The right hip drive and its circuit board need a cover, 50 a year; measure from the hip axis and outward from the drive's inner face. The drive is 100 mm across and ends at 78 mm, with a brake screw on the axis that a key must reach; M3 screws go in at 63.5 mm out on a 76 mm circle, at 45° and every 90°, and on a rail at 68.1 mm, 14 mm ahead of the axis and 51, 92, 114 and 152 mm below it. The frame fills 0.5 to 10.5 mm and is 96 mm wide, with a 110 mm disc at the axis; from 165 mm down only a 44 mm tongue of it, with ribs along its edges that reach 15.5 mm, runs on, out through the cover's lower end, with a sliding bar on it that reaches 19.5 mm; a knee cover with 78.6 mm of inner height slides over the lower end, its wall coming up to 202.6 mm below the axis; and 7 mm cables with large plugs enter at the top rear and leave at the rear, 157 mm down. The drive gives off heat.

At 50 a year a mould won't pay, and the shape has bosses, slots and an inward lip, so I print it in PA12 powder with a 2.4 mm wall.

Over the drive it is a drum of 61 mm radius and 81 mm height, which leaves 0.6 mm above the brake. Below, it drops to 76 mm so that the knee's cover slides over it, and it ends at 200 mm, short of that cover's wall. The inner edge turns in and follows the frame with a 0.4 mm gap.

Eight bosses, 8 mm across, reach down to the drive and the rail, so the screws don't bend the skin. A 6 mm hole on the axis takes the brake's key. The cable holes are 19 mm with two flats. The plugs pass through them first, and split bushings close round the cables afterwards. Nine slots, 4 mm wide, in the front wall let warm air out, between ribs that stiffen it.

CAD program (CadQuery, mm):

```python
"""Upper cover right."""

import math
import cadquery as cq

CLEAR = {3: 3.4, 4: 4.5, 5: 5.5, 6: 6.6, 8: 9}
CAP_Z1 = 63.5


def polar(r, angle):
    return r * math.cos(math.radians(angle)), r * math.sin(math.radians(angle))


def circle_of(d, count, start=0.0):
    return [polar(d / 2, start + 360 * k / count) for k in range(count)]


COVER_SCREWS = circle_of(76, 4, 45)
FRAME_Z0 = 0.5
FRAME_Z1 = 10.5
FRAME_R = 55
UPPER_HALF, UPPER_BODY, UPPER_END, TONGUE_HALF = 48, 165, 262, 22
BAR_T = 12
BAR_GROOVE = 3
BAR_Z0 = FRAME_Z1 - BAR_GROOVE
BAR_Z1 = BAR_Z0 + BAR_T
BOARD_T = 1.6
POST_LOW = 18
POST_HIGH = 35
SERVO_Z = FRAME_Z1 + POST_LOW
POST_TOP = SERVO_Z + BOARD_T + POST_HIGH
COVER_WALL, COVER_EDGE, COVER_GAP = 2.4, 10, 0.4
DRUM_R, DRUM_TOP, DRUM_EDGE, DRUM_RING_R = 61, 81, 6, 48
UPPER_TOP, UPPER_COVER_END, UPPER_REAR, UPPER_FRONT = 76, 200, 52, -74
BEVEL_FROM, BEVEL_TO = 26, 20  # the rear edge is bevelled from this height to this x
UPPER_RIBS = (-55, -105, -155)
RIB_W = 7
RIB_H = 2.5
VENT_SIZE = (22, 4)
HIP_VENTS, HIP_VENT_Z = [y + step for y in (-28, -80, -130) for step in (-9, 0, 9)], (22, 58)  # in the front wall, between the ribs
ROW_X, ROW_SCREWS = -14, (-51, -92, -114, -152)  # a row of screws holds the cover on its rail
COVER_RAIL_T = 3
COVER_RAIL_TOP = POST_TOP + COVER_RAIL_T
PLUG_D = 14
UPPER_PLUG_AT = (-50, -134)
AXIS_PLUG_D = 6
HARNESS_IN = (47, 50)
SPOUT_D = 25
SPOUT_Y = 52
LOOP_Y = -157
STRAIN_RELIEF_BUSH_HOLE = 19  # panel hole, diameter; the lead's ten-way plug passes through it
STRAIN_RELIEF_BUSH_FLATS = 17.4  # panel hole, across its two flats

CORNERS = [(UPPER_REAR, -UPPER_COVER_END, 14), (UPPER_REAR, 22, 12), (-32, 48, 14), (-69, 12, 45), (UPPER_FRONT, -UPPER_COVER_END, 14)]


def block(x0, x1, y0, y1, z0, z1):
    return cq.Workplane("XY").box(x1 - x0, y1 - y0, z1 - z0, centered=False).translate((x0, y0, z0))


def rod(points, d, z0, z1):
    """Upright cylinders between two heights."""
    return cq.Workplane("XY", origin=(0, 0, z0)).pushPoints(points).circle(d / 2).extrude(z1 - z0)


def bevel(inset):
    """What the bevel takes off the cover's rear edge."""
    lean = (BEVEL_TO - UPPER_REAR) / (UPPER_TOP - BEVEL_FROM)
    low, high = [(UPPER_REAR + lean * (z - BEVEL_FROM) - inset * math.hypot(1, lean), z) for z in (BEVEL_FROM - 12, UPPER_TOP + 5)]
    return (
        cq.Workplane("XZ")
        .polyline([low, high, (2 * UPPER_REAR, high[1]), (2 * UPPER_REAR, low[1])])
        .close()
        .extrude(2 * UPPER_COVER_END, both=True)
    )


def cushion(inset, z0):
    """A flat body with a rounded outer edge and a bevelled rear, inset from its outline."""
    z1 = UPPER_TOP - inset
    profile = cq.Workplane("XY", origin=(0, 0, z0)).polyline([(x, y) for x, y, r in CORNERS]).close()
    if inset:
        profile = profile.offset2D(-inset, "intersection")
    body = profile.extrude(z1 - z0)
    for x, y, r in CORNERS:
        upright = cq.selectors.NearestToPointSelector((x, y, (z0 + z1) / 2))
        body = body.edges("|Z").edges(upright).fillet(r - inset)
    return body.faces(">Z").edges().fillet(COVER_EDGE - inset).cut(bevel(inset))


def drum(inset, z0):
    """The round body over the drive, inset from its outline."""
    return rod([(0, 0)], 2 * (DRUM_R - inset), z0, DRUM_TOP - inset).faces(">Z").edges().fillet(DRUM_EDGE - inset)


def frame_space():
    """The room for the upper frame, with a gap all round."""
    top = FRAME_Z1 + 1
    half, tongue = UPPER_HALF + COVER_GAP, TONGUE_HALF + COVER_GAP
    shoulder = -UPPER_BODY - COVER_GAP
    return (
        block(-half, half, shoulder, 0, 0, top)
        .edges("|Z and <Y")
        .fillet(7 + COVER_GAP)
        .union(block(-tongue, tongue, -UPPER_END, -UPPER_BODY / 2, 0, top))
        .union(rod([(0, 0)], 2 * (FRAME_R + COVER_GAP), 0, top))
        .edges("|Z")
        .edges(
            cq.selectors.BoxSelector((-tongue - 2, shoulder - 2, -1), (tongue + 2, shoulder + 2, top + 1))
            + cq.selectors.BoxSelector((-half - 2, -30, -1), (half + 2, -20, top + 1))
        )
        .fillet(7 - COVER_GAP)
    )


# Outer body
cover = cushion(0, FRAME_Z0).union(drum(0, FRAME_Z0))
cover = cover.union(cq.Workplane("XZ").center(*HARNESS_IN).circle(SPOUT_D / 2).extrude(-SPOUT_Y))
for y in UPPER_RIBS:
    x0 = UPPER_FRONT - RIB_H + 4.5 * (1 + y / UPPER_COVER_END)
    rib = block(x0, -60, y - RIB_W / 2, y + RIB_W / 2, 10, UPPER_TOP - COVER_EDGE)
    cover = cover.union(rib.edges("|Y").fillet(3))

# Inside
cover = (
    cover.cut(cushion(COVER_WALL, FRAME_Z0 + COVER_WALL))
    .cut(drum(COVER_WALL, FRAME_Z0 + COVER_WALL))
    .cut(frame_space())
    .cut(block(-TONGUE_HALF - 0.5, TONGUE_HALF + 0.5, -UPPER_END, -UPPER_BODY, 0, BAR_Z1 + 1))  # the slide passes here
)

# Ring groove and vents
cover = cover.cut(
    cq.Workplane("XY", origin=(0, 0, DRUM_TOP - 0.8)).circle(DRUM_RING_R + 1).circle(DRUM_RING_R - 1).extrude(0.8)
)
cover = cover.cut(
    cq.Workplane("YZ", origin=(-DRUM_R - 2, 0, 0))
    .pushPoints([(y, sum(HIP_VENT_Z) / 2) for y in HIP_VENTS])
    .slot2D(HIP_VENT_Z[1] - HIP_VENT_Z[0] + VENT_SIZE[1], VENT_SIZE[1], 90)
    .extrude(-20)
)

# Each screw of the cover: its place, the face that its boss stands on, and the face under its head
screws = [(p, CAP_Z1, DRUM_TOP) for p in COVER_SCREWS]
screws += [((ROW_X, y), COVER_RAIL_TOP, DRUM_TOP if math.hypot(ROW_X, y) < DRUM_R else UPPER_TOP) for y in ROW_SCREWS]

# Bosses that reach down to the drive and to the rail, with their screw holes
for p, seat, face in screws:
    cover = cover.union(rod([p], 8, seat, face - 1)).cut(rod([p], CLEAR[3], seat, face))

cover = cover.cut(rod([UPPER_PLUG_AT], PLUG_D, UPPER_TOP - 5, UPPER_TOP))
cover = cover.cut(rod([(0, 0)], AXIS_PLUG_D, DRUM_TOP - 5, DRUM_TOP))  # a hexagon key reaches the brake's release screw
cover = cover.cut(
    cq.Workplane("XZ", origin=(0, 15, 0))
    .center(*HARNESS_IN)
    .circle(SPOUT_D / 2 - COVER_WALL)
    .extrude(-(SPOUT_Y - COVER_WALL - 15))
)

# Where the harness comes in and the thigh loop leaves; z points out of the upper cover
rise, run = UPPER_TOP - BEVEL_FROM, UPPER_REAR - BEVEL_TO
relief_seats = [
    cq.Plane(origin=(HARNESS_IN[0], SPOUT_Y, HARNESS_IN[1]), xDir=(0, 0, 1), normal=(0, 1, 0)),
    cq.Plane(origin=(UPPER_REAR - run / 2, LOOP_Y, BEVEL_FROM + rise / 2), xDir=(-run, 0, rise), normal=(rise, 0, run)),
]
for seat in relief_seats:
    flats = cq.Workplane(seat).rect(2 * SPOUT_D, STRAIN_RELIEF_BUSH_FLATS).extrude(2 * COVER_WALL, both=True)
    hole = cq.Workplane(seat).circle(STRAIN_RELIEF_BUSH_HOLE / 2).extrude(2 * COVER_WALL, both=True)
    cover = cover.cut(hole.intersect(flats))

result = cover.mirror("YZ")
```
